Twenty robots a year need a lower skin round the nose that takes knocks from beds and shoes, and slides on from the front after wiring. The body is 510 mm wide with 90 mm corner radii; the next skin begins 333.6 mm behind the nose. Heights are from the top of the deck, whose edge lies 4.5 mm inside the body's outline. The deck has M4 threads 18 mm inside the outline: two at the nose, 140 mm each side of centre, and two on each flank, 125 and 275 mm back. The welded deck may be half a millimetre out. A second skin stands on this one with its face 5 mm inside the outline, shares the screws and takes its earth through this one's tabs. A steel tray below has its edge 3.2 mm inside the outline and its underside 65 mm down; a scanner must see out from 87 mm down. The skin needs an earth point that can be reached from above.

A knock should dent little and cost little, so I use 1.21 mm steel DC01, laser cut, bent, rolled at the two corners and powder coated. A moulded nose would need a tool that 20 a year can't repay.

The band is one U, 67.7 mm high. Its lower edge comes 66.4 mm below the deck: just past the tray, which it hides, and well above the scanner's view. The tray's edge stands 2 mm behind the sheet, so a kick low down lands on the tray after a small flex.

Seven tabs, 24 mm wide, fold inward from the top edge and lie on the deck. That lets the band slide on from the front and keeps every screw out of sight. Six tabs take the M4 screws in 5.5 mm holes, whose 0.75 mm of play each way absorbs the frame's error. The seventh, on one flank, holds the earth stud, pointing up where a wire can reach it. Powder insulates, so the tops of all seven tabs and the stud's hole are masked before coating. On the tabs the mask starts 7 mm inside the outline, just behind the second skin's face; the strip before it stays in the open, and would rust if bare.

CAD program (CadQuery, mm):

```python
"""Nose band. z = 0 is the top of its tabs, 1.21 above the top of the deck; the nose points to -y and lies at y = -375."""

import cadquery as cq

T_SKIN = 1.21
T_WALL = 2.28
T_DECK = 3.04
CLEAR = {3: 3.4, 4: 4.5, 5: 5.5, 6: 6.6, 8: 9}             # ISO 273 medium
EARTH_D = 5
RELIEF, SEAM = 1.6, 0.5
SIDES = (-1, 1)
BODY_W, BODY_L, BODY_R, MID_Y = 510, 850, 90, 50
NOSE_Y = MID_Y - BODY_L / 2
STEP_Y = -45
NOSE_Z = 140
RAIL_H = 25.4
RAIL_Z = 178
DECK_Z = RAIL_Z + RAIL_H
DECK_TOP = DECK_Z + T_DECK
SKIN_TOP = DECK_TOP + T_SKIN
BAY_FRONT = STEP_Y + T_WALL
WELL_FLANGE = 1.3
SPLIT_Y = BAY_FRONT + WELL_FLANGE
TAB_W, TAB_REACH, TAB_HOLE = 24, 26, 18
NOSE_TAB_X = 140
NOSE_TABS_Y = (-250, -100)
EARTH_NOSE = (BODY_W / 2 - TAB_HOLE, -175)


def holes(body, points, d, reach=12):
    """Holes through what lies within reach of the plane."""
    return body.cut(cq.Workplane("XY").pushPoints(points).circle(d / 2).extrude(reach, both=True))


def tab(body, at, inward, out, width, t, reach):
    """A tab bent inward from a wall's edge, between two reliefs. at lies on the wall's outer face, out points past the edge."""
    plane = cq.Plane(origin=at, xDir=inward, normal=cq.Vector(inward).cross(cq.Vector(out)))
    depth, relief = 2 * t + RELIEF / 2, max(RELIEF, t)
    notch = (
        cq.Workplane(plane)
        .polyline([(-1, 1), (-1, -depth), (t + 0.2, -depth), (t + 0.2, 1)])
        .close()
        .extrude(width / 2 + relief, both=True)
    )
    bent = (
        cq.Workplane(plane)
        .moveTo(reach, 0)
        .lineTo(2 * t, 0)
        .tangentArcPoint((0, -2 * t), relative=False)
        .lineTo(0, -depth)
        .lineTo(t, -depth)
        .lineTo(t, -2 * t)
        .tangentArcPoint((2 * t, -t), relative=False)
        .lineTo(reach, -t)
        .close()
        .extrude(width / 2, both=True)
    )
    return body.cut(notch).union(bent)


NOSE_SCREWS = [(s * NOSE_TAB_X, NOSE_Y + TAB_HOLE) for s in SIDES] + [(s * (BODY_W / 2 - TAB_HOLE), y) for s in SIDES for y in NOSE_TABS_Y]


def nose_block(inset, cut_y, z0, z1):
    """The body's round-cornered nose, from its end to the cut, inset from the outer face."""
    front = NOSE_Y + inset
    return (
        cq.Workplane("XY", origin=(0, front, z0))
        .box(BODY_W - 2 * inset, cut_y - front, z1 - z0, centered=(True, False, False))
        .edges("|Z and <Y")
        .fillet(BODY_R - inset)
    )


cut_y, bottom = SPLIT_Y - SEAM, NOSE_Z - SKIN_TOP
band = nose_block(0, cut_y, bottom, 0).cut(nose_block(T_SKIN, cut_y, bottom, 0))
for s in SIDES:
    for y in NOSE_TABS_Y:
        band = tab(band, (s * BODY_W / 2, y, 0), (-s, 0, 0), (0, 0, 1), TAB_W, T_SKIN, TAB_REACH)
for s in SIDES:
    band = tab(band, (s * NOSE_TAB_X, NOSE_Y, 0), (0, 1, 0), (0, 0, 1), TAB_W, T_SKIN, TAB_REACH)
band = tab(band, (BODY_W / 2, EARTH_NOSE[1], 0), (-1, 0, 0), (0, 0, 1), TAB_W, T_SKIN, TAB_REACH)
band = holes(band, NOSE_SCREWS, CLEAR[5])
band = holes(band, [EARTH_NOSE], EARTH_D)

result = band
```
